This rocking arm carries the pen of a plotter and lets it rest on the paper. It swings on a fixed, level 4 mm shaft, which is the datum. The pen stands 40 mm to one side, against the arm's flat flank, and is clamped by two M4 screws at 32 and 48 mm that thread into the arm. Its tip is 57 mm below the shaft.

A rubber band loops round the arm 11 mm to the other side and pulls it up. A servo horn with a 1.5 mm blade pushes from below, 32 to 42 mm out on the pen's side, with about 0.8 N. A spring presses the arm along its shaft against a collar with 4.5 N. The pen weighs up to 30 g, and its tip should not wander by more than 0.1 mm. We need 2,000 a year.

Play at the pivot matters more than strength here, because the tip hangs 57 mm below it. The arm should also be light, so that its weight adds little to the pen's pressure.

I take an 8 × 8 mm channel in 6063-T6, extruded and sawn to 72 mm: 52 mm on the pen's side of the pivot and 20 mm on the band's. Its slot is 3.3 mm wide and opens upward. That leaves two 2.35 mm walls and a 1.4 mm web, a smooth underside for the horn.

The pivot hole is reamed to 4.03 mm through both walls, so the shaft guides the arm over its full 8 mm. The 0.03 mm of play could still let the tip rock by 0.03 / 8 × 57 = 0.2 mm. The flat flanks therefore matter as well: the spring holds one of them against the collar.

The two clamp holes are tapped M4 through both walls. Two plain 4.1 mm holes continue the 16 mm pitch. The pivot is plugged while the arm is anodised, which keeps its fit.

CAD program (CadQuery, mm):

```python
"""Pen arm. A narrow channel along x, the slot up.

The origin is the middle of the arm, not the shaft: the pivot is at x = 16, and the pen's side is toward -x.
"""

import cadquery as cq

GRID = 8
PITCH = 2 * GRID
HOLE = 4.1
M4 = 4
M4_CORE = 3.3
BEAM_T = 8
BEAM_CORNER = 0.5
SLOT_W = M4_CORE
SLOT_DEPTH = 6.6
ARM_L = 72
ARM_HOLES = [k * PITCH for k in range(-2, 3)]
ARM_TAPPED = ARM_HOLES[:2]  # the pen clamp's screws
ARM_PIVOT, PIVOT_BORE = PITCH, 4.03  # reamed, a running fit on the pivot shaft

slot = cq.Workplane("XY").box(ARM_L, SLOT_W, 2 * SLOT_DEPTH).translate((0, 0, BEAM_T / 2))
arm = cq.Workplane("XY").box(ARM_L, BEAM_T, BEAM_T).edges("|X").fillet(BEAM_CORNER).cut(slot)

for x in ARM_HOLES:
    diameter = M4 if x in ARM_TAPPED else PIVOT_BORE if x == ARM_PIVOT else HOLE
    arm = arm.cut(cq.Workplane("XZ").center(x, 0).circle(diameter / 2).extrude(BEAM_T / 2, both=True))

result = arm
```
